Part: the strainer for the control water of a suction pool cleaner. About 2 m³/h passes it. Most of that drives a steering turbine; a little goes to a small gearbox whose jet is only 2 mm square.

It drops from above into two upright grooves behind a window in the rear wall. Heights are from the grooves' floor, depths from the wall's outer face, which bows outward at 300 mm radius. The window runs from 6 to 40 mm high and is 64 mm wide at the top, 60 at the bottom. The grooves' ends are 71 mm apart at the top and 70.2 at the floor; they lie 4.0 to 6.6 mm deep at the top and close to 1.9 mm wide at the floor. The upper body comes down at 40 mm high, but its wall covers only depths 0 to 3 mm; the grooves stay open above. Nothing else holds the screen.

If leaves cover it, it carries the full 0.14 bar. Chlorinated water, sand. 50,000 a year.

The jet behind is 2 mm square, so the slots are 1 mm: a grain that passes them passes the jet. But a bit of leaf up to 14 mm wide could slip edge-on through an undivided slot of 14 x 1 mm and block the jet. So four uprights of 1.25 mm split each of the 56 slots into five openings of 1.8 x 1 mm. They make 504 mm² in all, so 2 m³/h goes through at only 1.1 m/s and leaves are not held hard.

Polypropylene stands chlorine and is cheap. The screen is moulded, with the slots as blades on one half of the mould, notched for the uprights.

The plate is 1.8 mm thick, 70 mm wide and 39.8 mm high, and follows the wall's curve so that it slides down the grooves. When it is blocked, each 1.2 mm bar would alone carry a 2.2 mm strip over the 64 mm window: 0.014 × 2.2 × 64² / 8 = 16 N mm, or 24 MPa on a section of 1.2 × 1.8² / 6. That is below PP's yield of about 30, without counting the solid edges. But leaves can lie there for hours, and PP loaded for so long should stay below about 10 MPa. The 2 mm uprights between the slots, 32 mm from sill to flange, would alone bear 0.014 × 16 × 32² / 8 = 29 N mm, or 27 MPa on 2 × 1.8² / 6; even if bars and uprights shared the load at best, 13 MPa would be left, so with undivided slots the plate would be too weak. The four uprights in each slot mend this: with 7 mm of upright in each 16 mm of width, they carry it all at 7.6 MPa. But they pass half of it up to the flange, which has nothing behind it across the window. That is 0.014 × 16.9 × 64² / 8 = 121 N mm, on a flange that its draft thins to 1.6 mm. If it reached only outward, it would bear 14 MPa on 1.6 × 5.6² / 6. So it also reaches 3 mm inward from the plate, over the same width as outward, and bears 6.1 MPa on 1.6 × 8.6² / 6.

The flange at the top reaches 3.8 mm outward into the window. There it lies just under the upper body, which keeps the screen down and shuts the gap.

The part in CadQuery (millimetres).

```python
"""Screen. Its top flange lies under the upper body's wall, which keeps it down and shuts the gap.
z is up, and the grooves' floor is at z = 51; +y points out, and the middle of the wall's outer face is at y = 108."""

import math
import cadquery as cq

DRAFT = 0.7
WALL = 3
TRAY_Y = 12
TRAY_HALF = (88, 96)
TRAY_SIDE_R = 300
FLOOR_Z = 48
SPLIT_Z = 91
SCREEN_HALF, SCREEN_SILL_Z, SCREEN_INSET, SCREEN_WALL, SCREEN_SLOT, SCREEN_PITCH, SCREEN_ROWS = 35, 57, 4.4, 1.8, 1, 2.2, 14
SCREEN_OPENING, SCREEN_UPRIGHT, SCREEN_FLANGE = 1.8, 1.25, 3  # uprights split each slot into five openings, narrower than the jet; the flange's reach inward from the plate


def tan(degrees):
    return math.tan(math.radians(degrees))


def lean(height, draft=DRAFT):
    return abs(height) * tan(draft)


TRAY_FLOOR_Z = FLOOR_Z + WALL


def screen_band(half, inner, outer, z0, z1):
    """A strip along the inside of the rear wall, from z0 to z1."""
    ring = (
        cq.Workplane("XY", origin=(0, TRAY_Y + TRAY_HALF[1] - TRAY_SIDE_R, z0))
        .circle(TRAY_SIDE_R - outer)
        .circle(TRAY_SIDE_R - inner)
        .extrude(z1 - z0)
    )
    window = cq.Workplane("XY", origin=(0, 0, z0)).box(2 * half, TRAY_SIDE_R, z1 - z0, centered=(True, False, False))
    return ring.intersect(window)


top, rear = SPLIT_Z - 0.2, TRAY_Y + TRAY_HALF[1]
screen = screen_band(SCREEN_HALF, SCREEN_INSET + SCREEN_WALL, SCREEN_INSET, TRAY_FLOOR_Z, top)

# The flange reaches outward into the window, and inward for strength; it narrows both ways from the plate
for root, tip, inner, outer in ((rear - 10, rear, SCREEN_INSET + 1, 0.6), (rear, rear - 12, SCREEN_INSET + SCREEN_WALL + SCREEN_FLANGE, SCREEN_INSET + 1)):
    wedge = (
        cq.Workplane("YZ", origin=(-SCREEN_HALF, 0, 0))
        .polyline([
            (root, top),
            (tip, top - lean(tip - root)),
            (tip, top - SCREEN_WALL + lean(tip - root)),
            (root, top - SCREEN_WALL),
        ])
        .close()
        .extrude(2 * SCREEN_HALF)
    )
    flange = screen_band(SCREEN_HALF - 3.3, inner, outer, top - SCREEN_WALL, top).intersect(wedge)
    screen = screen.union(flange)

openings = (
    cq.Workplane("XZ", origin=(0, rear + 1, (SCREEN_SILL_Z + top - SCREEN_WALL) / 2))
    .pushPoints([
        (16 * (column - 1.5) + (SCREEN_OPENING + SCREEN_UPRIGHT) * (k - 2), SCREEN_PITCH * (row - (SCREEN_ROWS - 1) / 2))
        for column in range(4) for k in range(5) for row in range(SCREEN_ROWS)
    ])
    .rect(SCREEN_OPENING, SCREEN_SLOT)
    .extrude(12)
)

result = screen.cut(openings)
```
